Design the strap that a linesman pulls down on one side to open a breaker and on the other to close it.

All sizes are from the pivot. The spindle there ends in a square, 12 mm across flats with its corners turned to Ø16, which is 2.8 mm long. An M8 stud with washer and nut follows. At each end a pull ring is welded on: 4 mm wire, 58 mm outside, its centre 124 mm from the pivot. Between pivot and ring, each side carries a label 47 x 29 mm, held by two 3 mm rivets 38 mm apart.

The rocker turns 13° each way against a stop. A hook stick may then hang 200 N on one ring. It lives outdoors, and 1,500 are needed a year.

A flat strap is enough, because the pull acts in its plane. It is 30 mm wide, which takes the 29 mm labels, and 3 mm thick, so the nut clamps the strap and not the end of the 2.8 mm square.

With the rocker on its stop, 200 N x 124 mm gives 24.8 N m at the pivot. The section beside the square hole then sees about 60 MPa, which stainless 304 bears easily, and it needs no paint.

The outline is cut by laser in one go. Each end is hollowed to the ring's 29 mm radius, so the ring locates itself for welding. The hole has the square's flats and its rounded corners, with 0.1 mm of play across. Four rivet holes of 3.1 mm lie 52 and 90 mm from the pivot on each side, which keeps the labels clear of washer and ring.

The part in CadQuery (millimetres):

```python
"""Rocker."""

import cadquery as cq

ROCKER_REACH = 124
STRAP_W = 30
STRAP_T = 3
RING_D = 58
LABEL_RIVETS = 38
ROCKER_LABEL = 71
SQUARE = 12
SPINDLE_COLLAR_D = 16


def holes(d, *places):
    return cq.Workplane("XY").pushPoints(places).circle(d / 2).extrude(STRAP_T)


def square_hole():
    """The hole for the square that is milled on a spindle's collar."""
    collar = cq.Workplane("XY").circle(SPINDLE_COLLAR_D / 2 + 0.05).extrude(STRAP_T)
    return cq.Workplane("XY").rect(SQUARE + 0.1, SQUARE + 0.1).extrude(STRAP_T).intersect(collar)


result = (
    cq.Workplane("XY")
    .rect(2 * ROCKER_REACH - RING_D + 3, STRAP_W)
    .extrude(STRAP_T)
    .cut(holes(RING_D, (-ROCKER_REACH, 0), (ROCKER_REACH, 0)))
    .cut(holes(3.1, *[(s * ROCKER_LABEL + t * LABEL_RIVETS / 2, 0) for s in (-1, 1) for t in (-1, 1)]))
    .cut(square_hole())
)
```
